This plate is the underside of a small luggage robot and holds both sprung drive units. Positions are (x lengthwise, y across) in mm from its centre.
- Hang from eight M5 spacers at (-265, ±25), (-35, ±110), (160, ±75), (265, ±25); the welded frame above scatters.
- Carry two drive units, bases 96 x 29 at (65, ±53). Each has two M5 threads 28 apart in x, and two 10 mm screw heads 66 apart that stand 6 mm out below.
- Clear the wheels, 140 diameter by 45 at (65, ±120), axle 42 above the underside. Their 80 mm brakes reach in to y ±69.
- Clear four casters that swing 106 mm circles at (±240, ±94).
- Take four M4 cover screws from below at (±288, ±26).
- Stay within x ±298, y ±149.
- Each wheel pushes up with as much as 425 N. A screw in the frame above bears on each drive unit at (65, ±53) and takes this push, but not its moment.
- Staff lift the 38 kg robot by this plate. Floors are mopped. 150 a year.

The wheels overhang their units by 67 mm, so the plate mainly resists bending: 425 × 67 = 28.5 Nm. Over just the 96 mm width of a unit, 4 mm steel sees 28,500 / 256 = 111 MPa, under half the yield of S235. Aluminium of that thickness would bend about three times as far, and the steel's weight sits usefully low.

It is laser cut flat. The wheel notches reach in to y ±68, between the units' bases and the brakes. The caster corners follow a 56 mm radius round each swivel, 3 mm clear of the swing. The drive units' screw heads drop into 10.5 mm holes and locate them. The M5 holes are 6 mm, which takes up the frame's scatter, and 5.4 mm holes take pressed-in M4 nuts for the covers.

Because hands lift here, the outer corners have 2 mm radii and the outline's edges are broken by 0.3 mm all round, top and bottom, on the mill before zinc plating. Left square, they would be sharp under fingers that bear the robot's weight. A break of 0.5 mm would run right up to the drive units' bases, which end that far from the wheel notches; 0.3 mm leaves them their full seat, with 0.2 mm to spare.

The model, in CadQuery:

```python
"""Base plate. Steel: it takes the moment of both overhung wheels, and keeps the weight low."""

import cadquery as cq

BASE_T = 4
BASE_X = 297
BASE_Y = 148
BASE_CORNER = 2
BASE_EDGE = 0.3  # break all round the outline, for the hands that lift here
PILLARS = [(x, side * y) for x, y in ((-265, 25), (-35, 110), (160, 75), (265, 25)) for side in (-1, 1)]
WIDE = {4: 5, 5: 6, 6: 7}  # holes that take up the scatter of welding and forming
HEAD_HOLE = {4: 8.5, 6: 10.5}  # lets a screw's head through the plate
CLINCH_HOLE = {4: 5.4, 5: 6.4}
WHEEL_X, WHEEL_D, WHEEL_W, WHEEL_Y = 65, 140, 45, 120
AXLE_SHOULDER = 70.5
BRAKE_PLATE_T = 3
CARRIER_W = 32
GUIDE_Y = WHEEL_Y + WHEEL_W / 2 - AXLE_SHOULDER - BRAKE_PLATE_T - CARRIER_W / 2
GUIDE_PITCH = 66
BLOCK_W = 29
BLOCK_SCREWS = 28
CASTER_X = 240
CASTER_Y = 94
CASTER_WELL = 112
SKIRT_X = 288
SKIRT_Y = 26


def grid(spacing, at=(0, 0)):
    """The four corners of a hole pattern."""
    return [(at[0] + i * spacing[0] / 2, at[1] + j * spacing[1] / 2) for i in (-1, 1) for j in (-1, 1)]


SKIRT, BLOCK_HOLES = grid((2 * SKIRT_X, 2 * SKIRT_Y)), grid((BLOCK_SCREWS, 2 * GUIDE_Y), (WHEEL_X, 0))

notch = WHEEL_D / 2 - 2
notches = (
    cq.Workplane("XY")
    .pushPoints([(WHEEL_X, side * (GUIDE_Y + BLOCK_W / 2 + 0.5 + BASE_Y / 2)) for side in (-1, 1)])
    .rect(2 * notch, BASE_Y)
    .extrude(BASE_T)
    .edges("|Z")
    .fillet(6)
)
wells = (
    cq.Workplane("XY")
    .pushPoints(grid((2 * CASTER_X + CASTER_WELL, 2 * CASTER_Y + CASTER_WELL)))
    .rect(2 * CASTER_WELL, 2 * CASTER_WELL)
    .extrude(BASE_T)
    .edges("|Z")
    .fillet(CASTER_WELL / 2)
)

base = (
    cq.Workplane("XY")
    .rect(2 * BASE_X, 2 * BASE_Y)
    .extrude(BASE_T)
    .cut(notches)
    .cut(wells)
    .edges("|Z")
    .filter(lambda edge: abs(edge.Center().x) > BASE_X - 1 or abs(edge.Center().y) > BASE_Y - 1)
    .fillet(BASE_CORNER)
    .faces("<Z or >Z")
    .edges()
    .chamfer(BASE_EDGE)
)

result = (
    base.faces(">Z")
    .workplane(origin=(0, 0, BASE_T))
    .pushPoints(grid((GUIDE_PITCH, 2 * GUIDE_Y), (WHEEL_X, 0)))
    .hole(HEAD_HOLE[6])
    .pushPoints(PILLARS + BLOCK_HOLES)
    .hole(WIDE[5])
    .pushPoints(SKIRT)
    .hole(CLINCH_HOLE[4])
)
```
